When an air cylinder retracts, this piece must stop its piston softly. It lies in a round recess in the rear cap, 40.72 mm across and 5.4 mm high, behind a lip with a 38.3 mm opening. The recess floor has a central air pocket of 19.05 mm and a 5 mm wide air slot across it. The piston's flat boss, 36.8 mm across with a 0.5 mm edge chamfer, passes the lip and lands with 0.74 J. It may travel 1.4 mm further before metal touches. Air then holds it there with 1.2 kN, or 3.1 kN at the highest pressure. The piece must stay in place without fasteners, in oily air from -23 to 74 °C, and leave the central pocket open. 1,200 are needed a year.

A flat ring does this job, and a flat ring can be cut from sheet on a steel-rule die, with no mould to pay for. Nitrile stands the oil; 90 Shore A is hard enough to carry the held load in a small area.

The ring is 5 mm thick, leaving 0.4 mm of room under the lip. Its outside is 41.3 mm, 0.6 mm over the recess, so it grips the wall. Cooling to -23 °C shrinks it about 0.3 mm, and it still grips. The lip then keeps it from being drawn out with the piston. It is folded to pass the opening.

A width of 8 mm leaves a 25.3 mm hole, clear of the air pocket. The boss bears on about 500 mm², so 1.2 kN presses 2.4 MPa. How far it gives in a landing, above all when cold, must be tested.

The part in CadQuery (millimetres):

```python
"""Small cap bumper."""

import cadquery as cq

IN = 25.4
SPIGOT_PLAY = 0.08
SPIGOT_RIM = 5.0
BUMPER_T = 5.0  # their sheet
BUMPER_GRIP = 0.6  # on diameter: on the rods, and in the cap's recess
BUMPER_RING_W = 8.0
bore = 2 * IN
spigot_d = bore - SPIGOT_PLAY
recess_d = spigot_d - 2 * SPIGOT_RIM

r = (recess_d + BUMPER_GRIP) / 2
result = cq.Workplane("XY").circle(r).circle(r - BUMPER_RING_W).extrude(BUMPER_T)
```
